Upper end of an air cylinder that presses glue out of a pack. The glue leaves through the same end, by a fixed tube in the cylinder's middle.

Heights are from the barrel's end face.
- Barrel: bore 40, M6 threads on a 38 mm square
- Fixed tube: 10 mm, M10 x 1 thread, fitted with anaerobic sealant; its top lies at 7
- Glue hose coupling on top, G3/8, 8 mm stud, 27 mm hexagon
- Air regulator on one side, G1/8, at 12; it feeds the space above the piston
- Bleed cock on a neighbouring side, G1/8, at 12; it must open into the glue way
- Up to 0.7 MPa of air and 0.75 MPa of glue, which must never meet
- Quantity: 400 a year

Two media cross in this cap, so the drilling plan comes first. Glue goes straight up the axis: tube thread from below, G3/8 port from above. Air enters from the side and turns down through a 4.2 mm duct, 16 mm off the axis. That puts it inside the 40 mm bore and leaves at least 6.1 mm of metal to the glue way. The bleed hole runs from the next side to the axis at 12, above the tube's end, so it meets only glue. In the cap only the tube's thread joins the two ways, and its sealant shuts it.

The cap is milled from aluminium 6061-T6 bar in four set-ups, 54 mm square and 24 mm high. A 39.8 mm spigot, 3 mm high, centres it in the barrel. Around it a groove 1.1 mm deep squeezes a 1.5 mm O-ring.

Air reaches out to the O-ring, at the groove's 45 mm outer wall. It lifts the cap with 0.7 x 1,590 = 1,113 N, or 278 N on each M6 screw. The heads are sunk 7 mm, out of the way of the coupling's spanner.

The model, in FreeCAD:

```python
"""Top cap. Drawn upside down, as it is machined. The bleed cock's port opens into the glue's way, above the fixed tube."""

import FreeCAD as App
import Part
from FreeCAD import Vector


class Thread:
    def __init__(self, d, pitch, core, clear=None, sink=None):
        self.d = d
        self.pitch = pitch
        self.core = core
        self.clear = clear
        self.sink = sink


M6 = Thread(6, 1, 5, 6.6, 11)
M10_FINE = Thread(10, 1, 9)
G1_8 = Thread(9.73, 0.907, 8.8)
G3_8 = Thread(16.66, 1.337, 15.5)


def grid(firsts, seconds):
    return [(a, b) for a in firsts for b in seconds]


def square(side, x=0, y=0):
    return grid((x - side / 2, x + side / 2), (y - side / 2, y + side / 2))


RAM_BORE = 40
RAM_SIDE = 54
RAM_TIES = square(38)
TOP_CAP_H = 24
CAP_SPIGOT = 3
CAP_PORT_Z = 12
CAP_DUCT = 16
CAP_GROOVE = RAM_BORE + 5
FACE_GROOVE = 1.1


def spots(way, level, points=((0, 0),)):
    """Places on the face that looks along way ("+z", "-x") at that level, each with the direction into the part; points give the other two coordinates."""
    k = "xyz".index(way[1])
    inward = Vector(*[-int(way[0] + "1") * (i == k) for i in range(3)])
    return [(Vector(*p[:k], level, *p[k:]), inward) for p in points]


def drill(body, places, d, depth, point=False):
    for place, inward in places:
        body = body.cut(Part.makeCylinder(d / 2, depth, place, inward))
        if point:
            body = body.cut(Part.makeCone(d / 2, 0, 0.3 * d, place + inward * depth, inward))
    return body


def tap(body, places, thread, depth, blind=True):
    body = drill(body, places, thread.d, depth)
    if blind:
        body = drill(body, places, thread.core, depth + 3 * thread.pitch, point=True)
    return body


def rod(d, z0, z1):
    return Part.makeCylinder(d / 2, abs(z1 - z0), Vector(0, 0, min(z0, z1)))


def cylinder_cap(height):
    """A square cap with its spigot upward and the groove for the barrel's seal."""
    a = RAM_SIDE / 2
    b = a - 3
    corners = [(a, -b), (a, b), (b, a), (-b, a), (-a, b), (-a, -b), (-b, -a), (b, -a), (a, -b)]
    blank = Part.Face(Part.makePolygon([Vector(x, y, 0) for x, y in corners]))
    body = blank.extrude(Vector(0, 0, -height))
    body = drill(body, spots("+z", 0), CAP_GROOVE, FACE_GROOVE)
    body = body.fuse(rod(RAM_BORE - 0.2, -FACE_GROOVE, CAP_SPIGOT)).removeSplitter()
    return drill(body, spots("+z", 0, RAM_TIES), M6.clear, height)


def cap_port(body, way, level, point):
    body = tap(body, spots(way, level, [(0, -CAP_PORT_Z)]), G1_8, 7.5)
    return drill(body, spots("+z", CAP_SPIGOT, [point]), 4.2, CAP_SPIGOT + CAP_PORT_Z, point=True)


part = cylinder_cap(TOP_CAP_H)
part = drill(part, spots("-z", -TOP_CAP_H, RAM_TIES), M6.sink, 7)
part = tap(part, spots("-z", -TOP_CAP_H), G3_8, 9)
part = tap(part, spots("+z", CAP_SPIGOT), M10_FINE, TOP_CAP_H - 8, blind=False)
part = cap_port(part, "-x", -RAM_SIDE / 2, (-CAP_DUCT, 0))
part = tap(part, spots("-y", -RAM_SIDE / 2, [(0, -CAP_PORT_Z)]), G1_8, 7.5)
part = drill(part, spots("-y", -RAM_SIDE / 2, [(0, -CAP_PORT_Z)]), 4.2, RAM_SIDE / 2)

result = part.removeSplitter()
Part.show(result)
```
